The front panel of a refrigerant cart, 2,000 a year, guards the compressor and a 116 mm fan opening centred 572 mm high, and lets their air out. In mm of height/depth from ground and rear wall, M6 screws join it to the floor's lip at 298/228, central and 150 either side, and to side panels 235 out at 392/213, 642/214 and 912/166; a hose pocket covers it below 470, and the roof edge is at 984/112. From 621/229 to 957/170 it leans back 10° behind the frame's uprights, whose lugs take M6 screws at height 937, 203 out, and bring in part of a 300 N handle pull; there it also carries M5 hose hangers at 881 and 896, 156 out, and a 390 × 240 hatch for spanner access, centred at 747, with M5 screws 109 up and down the slope, central and 150 out, while a bottle recess behind reaches depth 189 between 537 and 740.

One sheet of 1.21 mm DC01, laser-cut and folded, follows the floor's lip, leans back 10° with the uprights and turns in to meet the roof. No press tool is needed at 2,000 a year.

Flanges 25 mm deep stiffen the sides and take the side panels' screws. They are cut away for 80 mm beside the bottle recess: at height 739 a flange would reach back to depth 183 and strike it. M6 has a 1 mm pitch, so the sheet would hold barely one turn; the holes for side panels, lugs, hangers and hatch are therefore sized for clinch nuts.

Air leaves by 75 slots, 55 × 6 mm, too narrow for a finger. The lowest 25 open into the hose pocket, and their air has to rise out of its mouth; the other 50 alone open 16,100 mm², one and a half times the fan's 10,600 mm². The hatch opening is 346 × 196 mm, which leaves a 22 mm rim for the hatch to lie on.

How much of the handle's pull the thin sheet can take at the lugs has to be tested.

CAD program (CadQuery, mm):

```python
"""Front panel."""

import math
import cadquery as cq

LEFT = (-1, 0, 0)
RIGHT = (1, 0, 0)
SIDES = (-1, 1)
SHEET = 1.21
PLATE = 3.04
CLEAR = {2.5: 2.7, 3: 3.4, 4: 4.5, 5: 5.5, 6: 6.6, 8: 9, 12: 12.5}
CLINCH_HOLE = {3: 4.2, 4: 5.4, 5: 6.4, 6: 8.7}
TUBE_D = 31.75
TUBE_R = TUBE_D / 2
RAIL_Z = 268
RAIL_FRONT = 312
LEAN = 10
DECK = RAIL_Z + TUBE_R
CROSS_WASHER = (18, 6.4, 1.6)  # outside, bore and thickness; one lies as a shim between each upright's lug and the panel
STEADY_X = 203
STEADY_RISE = 321
SHIM_T = CROSS_WASHER[2]
STEADY_SCREWS = [(s * STEADY_X, STEADY_RISE) for s in SIDES]
CAB_X = 236
CAB_TOP = 984
CAB_DEPTH = 229
ROOF_Y = 112
BROW_Z = 957
WALL_X = CAB_X - SHEET
FLANGE, SCREW_IN = 25, 11.5
TOE_RISE = 3
FRONT_SETBACK = (TUBE_R + PLATE + SHIM_T) / math.cos(math.radians(LEAN))
WAIST_Z = RAIL_Z + (RAIL_FRONT - FRONT_SETBACK - CAB_DEPTH) / math.tan(math.radians(LEAN))


def front_y(z):
    """The cabinet's leaning front, just behind the uprights."""
    return RAIL_FRONT - FRONT_SETBACK - (z - RAIL_Z) * math.tan(math.radians(LEAN))


CHEST = cq.Plane((0, CAB_DEPTH, WAIST_Z), xDir=LEFT, normal=(0, math.cos(math.radians(LEAN)), math.sin(math.radians(LEAN))))
HANGER_X = 156
HANGER_RISE = 295
HANGER_HOLES = (-15, -31)
HANGER_SCREWS = [(s * HANGER_X, HANGER_RISE + y) for s in SIDES for y in HANGER_HOLES]
HATCH, HATCH_LAP, HATCH_RISE = (390, 240), 22, 128  # lets a spanner and a leak detector reach the pipes' fittings
HATCH_SCREWS = [(150 * k, HATCH_RISE + s * (HATCH[1] - HATCH_LAP) / 2) for s in SIDES for k in (-1, 0, 1)]
SIDE_SCREWS_FRONT = [(213, 392), *((front_y(z) - SCREW_IN, z) for z in (642, 912))]
POCKET_FOOT = 28
TOE_SCREWS = [(150 * k, DECK + 14.5) for k in (-1, 0, 1)]
OUTLET, OUTLETS = (55, 6), [(12 * k, z) for k in range(-12, 13) for z in (430, 510, 575)]


def fold(points, t, plane, length):
    """Folded sheet. The points are the corners of the outer face, with the metal on their left; the inside radius is t."""
    near = [cq.Vector(*point) for point in points]
    lefts = [cq.Vector(a.y - b.y, b.x - a.x).normalized() for a, b in zip(near, near[1:])]
    far = [
        corner + (a + b) * (t / (1 + a.dot(b)))
        for corner, a, b in zip(near, [lefts[0], *lefts], [*lefts, lefts[-1]])
    ]
    section = cq.Sketch().polygon([*near, *far[::-1], near[0]])
    for corners, radius in ((near[1:-1], 2 * t), (far[1:-1], t)):
        for corner in corners:
            section = section.vertices(cq.selectors.NearestToPointSelector(corner.toTuple())).fillet(radius).reset()
    return cq.Workplane(plane).placeSketch(section).extrude(length)


inside = WALL_X - 2 * SHEET
channel = [(WALL_X, -FLANGE), (WALL_X, 0), (-WALL_X, 0), (-WALL_X, -FLANGE)]

panel = fold(
    [(CAB_DEPTH, DECK + TOE_RISE), (CAB_DEPTH, WAIST_Z), (front_y(BROW_Z), BROW_Z), (ROOF_Y + 0.8, CAB_TOP - 0.4)],
    SHEET,
    cq.Plane.named("YZ", origin=(-inside, 0, 0)),
    2 * inside,
)
foot = DECK + POCKET_FOOT
panel = panel.union(fold(channel, SHEET, cq.Plane.named("XY", origin=(0, CAB_DEPTH, foot)), WAIST_Z - 5 - foot))
for start, end in ((5, 60), (140, BROW_Z - WAIST_Z - 5)):  # the flange is cut away beside the recess
    leaning = cq.Plane(CHEST.toWorldCoords((0, start, 0)), xDir=RIGHT, normal=CHEST.yDir)
    panel = panel.union(fold(channel, SHEET, leaning, end - start))

side_holes = (
    cq.Workplane("YZ", origin=(-CAB_X, 0, 0))
    .pushPoints(SIDE_SCREWS_FRONT)
    .circle(CLINCH_HOLE[6] / 2)
    .extrude(2 * CAB_X)
)
toe_holes = cq.Workplane("XZ", origin=(0, CAB_DEPTH, 0)).pushPoints(TOE_SCREWS).circle(CLEAR[6] / 2).extrude(SHEET)
chest_holes = cq.Workplane(CHEST).pushPoints(HANGER_SCREWS + HATCH_SCREWS).circle(CLINCH_HOLE[5] / 2).extrude(-SHEET)
opening = (
    cq.Sketch()
    .push([(0, HATCH_RISE)])
    .rect(*(size - 2 * HATCH_LAP for size in HATCH))
    .reset()
    .vertices()
    .fillet(10)
    .reset()
)
hatch = cq.Workplane(CHEST).placeSketch(opening).extrude(-SHEET)
steady_holes = cq.Workplane(CHEST).pushPoints(STEADY_SCREWS).circle(CLINCH_HOLE[6] / 2).extrude(-SHEET)
outlets = cq.Workplane("XZ", origin=(0, CAB_DEPTH, 0)).pushPoints(OUTLETS).slot2D(*OUTLET, 90).extrude(SHEET)

result = panel.cut(side_holes).cut(toe_holes).cut(chest_holes).cut(hatch).cut(steady_holes).cut(outlets)
```
